In the base of a wheeled hospital robot, six of these hold a deck above two shelves that carry the casters.

- Shelf top to deck underside: 104 mm.
- From each shelf an M6 stud stands up 14.5 mm on the pillar's axis.
- The deck is 5 mm thick, with a 6.6 mm hole on the same axis. An M6 × 20 screw comes down through it.
- Load: up to 250 N along the axis, pushing or pulling, from the drum's weight, a push at the robot's top, and bumps.
- The fitter must be able to hold the pillar while tightening, with leads and boxes close by.
- Dry indoor air. 1,200 a year.

The load is small, so the threads and the spanner settle the size. Hexagon bar in 6061-T6 comes with its flats ready-made. The lathe only faces it to 104 mm, and chamfers and taps both ends, a short job at 1,200 a year.

I take 14 mm across flats. Round an M6 thread that leaves 4 mm of wall at the thinnest place. The section is about 140 mm², so 250 N gives under 2 MPa.

Both ends are threaded 20 mm deep. The stud enters 14.5 mm and the deck screw 15 mm, so neither reaches the bottom before it clamps. The ends are chamfered down to a round face of 13 mm, which takes the burrs off the corners and gives a clean seat on shelf and deck. Both ends are alike, so the pillar cannot be fitted the wrong way up.

CAD program (CadQuery, mm):

```python
"""Pillar."""

import math
import cadquery as cq

PILLAR_AF = 14
PILLAR_L = 104

TAP_DEPTH = {3: 10, 4: 11, 5: 15, 6: 20, 8: 22}
PILLAR_CORNER_R, PILLAR_FACE_R = PILLAR_AF / math.sqrt(3), PILLAR_AF / 2 - 0.5
length = PILLAR_L

r, cut = PILLAR_CORNER_R + 0.5, PILLAR_CORNER_R + 0.5 - PILLAR_FACE_R
envelope = (
    cq.Workplane("XZ")
    .polyline([(0, 0), (PILLAR_FACE_R, 0), (r, cut), (r, length - cut), (PILLAR_FACE_R, length), (0, length)])
    .close()
    .revolve(360, (0, 0), (0, 1))
)

result = (
    cq.Workplane("XY")
    .polygon(6, 2 * PILLAR_CORNER_R)
    .extrude(length)
    .intersect(envelope)
    .faces("<Z")
    .workplane(origin=(0, 0, 0))
    .hole(6, TAP_DEPTH[6])
    .faces(">Z")
    .workplane(origin=(0, 0, length))
    .hole(6, TAP_DEPTH[6])
)
```
